A dolly's parking brake has a 30 mm thumbwheel lying in a pocket at the edge of the base plate, and this lid shuts it in, flush with the plate. With the wheel's axis as datum, the lid's recess is 3 mm deep, runs from x = -18.5 to 21.5 and from y = 21.5, with 4 mm corners, out to the plate's edge at y = -10, which left of x = 0.5 slopes inward at 30 degrees after an 18 mm rounding; tapped M3 holes are at (-14, 17), (17, 17) and (17, -5.5). An M6 stud rises through the lid on the axis, a washer 11 mm across thrusts up on it with 50 N, and 500 are needed yearly.

The lid must lie flush and take 50 N from below. It is routed from 3 mm 6061 sheet in one set-up, so the sheet's thickness fills the recess and needs no facing.

Its outline keeps 0.15 mm from the recess on three sides, enough to drop in after anodising. On the fourth it follows the plate's own edge, slope and rounding included, so nothing stands out beside the thumb.

The stud's hole is 7.5 mm. That clears the M6 thread by 0.75 mm all round and leaves the 11 mm washer a ring of 51 mm² to bear on, at 1 MPa. Three countersunk holes, 6.8 mm across at the top, sink the M3 heads; the cone is 1.7 mm deep and leaves 1.3 mm of straight hole under it. The upper edges have a 0.5 mm chamfer.

The model, in CadQuery:

```python
"""Brake cover. x and y are the base plate's, from the centre of its wheel turret A; the thumbwheel's axis, the brief's datum, is at BRAKE_AT. The lid's underside is at z = 0."""

from math import radians, tan
import cadquery as cq

CLEAR = {3: 3.4}
CSK_D = 6.8  # for M3 countersunk screws
CHAMFER = 0.5
BLEND_R = 18
STEM_NEAR, KINK_X, KINK_ANGLE = -82.5, 89, 30
BRAKE_AT = (88.5, -72.5)
COVER_X, COVER_FAR, COVER_T, COVER_R, COVER_GAP, COVER_HOLE_D = (70, 110), -51, 3, 4, 0.15, 7.5
COVER_SCREWS = [(74.5, -55.5), (105.5, -55.5), (105.5, -78)]


def cover_outline():
    """The corners of a rectangle that runs out at the stem's near edge, with its kink."""
    x0, x1, far = COVER_X[0] + COVER_GAP, COVER_X[1] - COVER_GAP, COVER_FAR - COVER_GAP
    return [(x0, STEM_NEAR + (KINK_X - x0) * tan(radians(KINK_ANGLE))), (KINK_X, STEM_NEAR),
            (x1, STEM_NEAR), (x1, far), (x0, far)]


cover = (
    cq.Workplane("XY")
    .polyline(cover_outline()).close()
    .extrude(COVER_T)
    .edges("|Z").edges(">Y").fillet(COVER_R)
    .edges(cq.selectors.NearestToPointSelector((KINK_X, STEM_NEAR, COVER_T / 2))).fillet(BLEND_R)
    .faces(">Z").chamfer(CHAMFER)
)

result = (
    cover
    .faces(">Z").workplane(origin=(0, 0, COVER_T))
    .pushPoints([BRAKE_AT]).hole(COVER_HOLE_D)
    .faces(">Z").workplane(origin=(0, 0, COVER_T))
    .pushPoints(COVER_SCREWS).cskHole(CLEAR[3], CSK_D, 90)
)
```
